- Passes the drive from a servo's pinion to a large wheel fixed to a drone's airframe. Servo, idler and camera pan round that wheel.
- Datum: the idler's axis, at the upper face of its carrier plate.
- It runs on a greased bronze stud, 7.96 mm across. The stud's head is 12 mm across and its underside is 4.1 mm above the plate.
- Wheel: 84 teeth, module 1, 20°, centre 66 mm away; its teeth begin 1 mm above the plate.
- Pinion: 18 teeth, centre 33 mm away on the opposite side; its teeth stand 0.1 to 8.1 mm above the plate.
- Tooth force 133 N at stall. It turns slowly, under one turn a second, either way.
- Dust, no rain. 200 a year.

The centres fix 48 teeth of module 1. Between plate and stud head there is 4.1 mm. I use 4.0, which leaves 0.1 mm of end play: a 1 mm boss below and 3 mm of tooth face above. The boss, 12 mm across, keeps the teeth off the plate and starts them level with the wheel's.

A 3 mm face is enough. With a form factor of 0.41, a tooth bends at 133 / (3 × 1 × 0.41) = 108 MPa, modest for 7075-T6. The stud takes both tooth forces, at most 266 N, over 8 × 4 mm: 8 MPa, fine for greased bronze.

The blank is milled boss side first, 3.97 mm high in all, reamed to 8.03 mm and hobbed on that bore, so the teeth run true to it. Six 12 mm holes lighten the web and leave 2.75 mm under the teeth. Hard anodising, 30 µm thick, resists wear. Half of it grows outward, which brings the bore to 8 mm and the height to 4 mm, as modelled, and leaves 0.04 mm of play on the stud.

The model, in build123d:

```python
"""Pan idler. It lies low on its plate, between the foot of the pinion and the foot of the wheel.
The origin is on its axis at the underside of the teeth, 1 mm above the plate."""

import math
from build123d import *

HANG = (Align.CENTER, Align.CENTER, Align.MAX)
SIDES = (-1, 1)
PAN_MODULE = 1
IDLER_TEETH = 48
BACKLASH = 0.06
IDLER_FACE, IDLER_BOSS, IDLER_HOLES = 3, (12, 1), (6, 12, 14)  # boss: across, high, which lifts the teeth off the plate; holes: how many, across, at radius
STUD_D = 8


def polar(radius, angle):
    return radius * math.cos(math.radians(angle)), radius * math.sin(math.radians(angle))


def gear_teeth(module, teeth, shift=0, backlash=BACKLASH):
    """Involute teeth, 20 degrees; tooth 0 points along x."""
    pressure, pitch, step = math.radians(20), module * teeth / 2, 360 / teeth
    base, tip, root = pitch * math.cos(pressure), pitch + (1 + shift) * module, pitch - (1.25 - shift) * module
    thick = module * (math.pi / 2 + 2 * shift * math.tan(pressure)) - backlash

    def half(r):
        a = math.acos(min(1, base / r))
        return math.degrees(thick / (2 * pitch) + math.tan(pressure) - pressure - math.tan(a) + a)

    low = max(base, root)
    with BuildSketch() as wheel:
        with BuildLine(mode=Mode.PRIVATE) as tooth:
            for s in SIDES:
                ThreePointArc(*[polar(r, s * half(r)) for r in (low, (low + tip) / 2, tip)])
                if low > root:
                    Line(polar(root, s * half(low)), polar(low, s * half(low)))
            ThreePointArc(polar(tip, -half(tip)), (tip, 0), polar(tip, half(tip)))
            Line(polar(root, half(low)), polar(root, step - half(low)))
        add(Face(Wire([edge.rotate(Axis.Z, k * step) for k in range(teeth) for edge in tooth.edges()])))
    return wheel.sketch


count, across, radius = IDLER_HOLES
with BuildPart() as part:
    extrude(gear_teeth(PAN_MODULE, IDLER_TEETH), amount=IDLER_FACE)
    Cylinder(IDLER_BOSS[0] / 2, IDLER_BOSS[1], align=HANG)
    Hole(STUD_D / 2)
    with PolarLocations(radius, count):
        Hole(across / 2)

result = part.part
```
